A floor robot drags a wet mop behind its wheels. Water arrives at only four points, yet the mop should be evenly damp. This part lies between the water outlets and the wiping pile.

Datum: robot's centre, x rearward, mm.

- Outlets: four spouts at x = 112, y = ±28 and ±84, ending 5.8 above the floor. Together they give up to 5 ml/min.
- Wiping pile below: 4 thick when free, sewn to the part. Front edge at x = 65, sides flaring at 45° along y = ±(x + 28.3), rear edge on a radius of 167. The part must not show beyond it.
- Holder above: rim 6.2 above the floor. Two hook-and-loop strips, 26 x 60, at x = 95, y = ±55.
- Washed often; the user peels it off by hand.
- 100,000 a year, more as spares.

The water has to travel sideways before it goes down, so the backing is an absorbent cloth rather than a film or a plain carrier. The outlets are 56 mm apart, and the rear edge is 54 mm behind them, so the cloth must wick over roughly that distance.

It is 3 mm thick. With the 4 mm pile that makes 7 mm in a height of about 6 mm, so the floor presses the layers together by 1 mm. The spouts then touch the cloth, and water is drawn off instead of forming drops. Over about 19,700 mm² the cloth has a volume of 59 ml, many minutes of flow, which evens out a pulsing supply.

The outline runs 1 mm inside the pile all round, from x = 66 to a rear radius of 166 mm, so the pile alone meets skirting boards. The side corners are rounded with 8 mm. One steel-rule die cuts it. How evenly it wets must be tried on a real floor.

CAD program (CadQuery, mm):

```python
"""Mop backing. x and y are measured from the robot's centre; z = 0 is the cloth's underside, not the floor."""

import math
import cadquery as cq

R = 160
BAY_FLARE = 25.5  # the flared walls lie on y = x + BAY_FLARE
MOP_BACKING = 3
MOP_BRIM = 7
MOP_X = 65

brim = MOP_BRIM - 1
front = MOP_X + MOP_BRIM - brim
radius = R + brim
flare = BAY_FLARE + (brim - 5) * math.sqrt(2)
rear = (math.sqrt(2 * radius**2 - flare**2) - flare) / 2  # where the flared walls meet the round back

backing = (
    cq.Workplane("XY")
    .moveTo(front, -front - flare)
    .lineTo(rear, -rear - flare)
    .threePointArc((radius, 0), (rear, rear + flare))
    .lineTo(front, front + flare)
    .close()
    .extrude(MOP_BACKING)
    .edges("|Z")
    .fillet(8)
)

result = backing
```
